To find the zero position of a robot joint, a technician swings it slowly while a gauge's sprung pin feels for a mark on the fixed side. This part is the mark.

- It sits in a reamed hole, 5 mm across and 7 mm deep, in the flat top of an aluminium post at least 13 mm across.
- The hole is about 77 mm from the joint's axis.
- The gauge's pin is 3 mm across and ends in a blunt cone 0.5 mm high. At rest its tip passes 5.5 mm above the post, and it springs downward.
- The mark must be sharp in the direction of swing and tolerate small errors toward or away from the axis.
- It must stay put for the robot's life, indoors and without paint.
- Needed: 2,400 a year, two in each robot.

A groove that points at the joint's axis gives a sharp reading across the swing and none along the radius. I cut a 90° V, 0.6 mm deep, right across the head, so the gauge's pin drops in at one angle only. The V is 1.2 mm wide at the top, so the pin's blunt cone sinks 0.2 mm and rests on the V's two edges.

The pin is turned from stainless 303, which cuts cleanly and needs no coating that would blur the V. Its shank is 5.03 mm across and 6 mm long, so it presses into the 5 mm hole and stops 1 mm short of the bottom. A tapered tip starts it straight.

The head is 8 mm across and 2.5 mm high. Its underside lands on the post and sets the height, and the gauge's tip then passes 3 mm above it. A 1 mm chamfer round the top leads the sprung pin up onto the head. The groove must be turned toward the axis before pressing.

The model, in build123d:

```python
"""Notch pin."""

from build123d import *

UP = (0, 0, 1)
FORE = (1, 0, 0)
PIN_D, PIN_L, PIN_HEAD_D, PIN_HEAD_H, NOTCH = 5, 6, 8, 2.5, 0.6


def section(*points, x=0, y=0):
    """Half a section through an upright axis, from (radius, height) points."""
    return Face(Wire.make_polygon([(x + r, y, z) for r, z in points]))


def pin_profile():
    r, head = PIN_D / 2 + 0.015, PIN_HEAD_D / 2
    return [(0, -PIN_L), (r - 0.4, -PIN_L), (r, -PIN_L + 0.8), (r, 0), (head, 0), (head, PIN_HEAD_H - 1), (head - 1, PIN_HEAD_H), (0, PIN_HEAD_H)]


def vee(start, way, length, up):
    """The notch that the gauge's pin drops into."""
    with BuildSketch(Plane(start, x_dir=Vector(up).cross(Vector(way)), z_dir=way)) as notch:
        Polygon((0, -NOTCH), (NOTCH + 1, 1), (-NOTCH - 1, 1), align=None)
    extrude(notch.sketch, length, mode=Mode.SUBTRACT)


with BuildPart() as pin:
    revolve(section(*pin_profile()), Axis.Z)
    vee((-PIN_HEAD_D, 0, PIN_HEAD_H), FORE, 2 * PIN_HEAD_D, UP)

result = pin.part
```
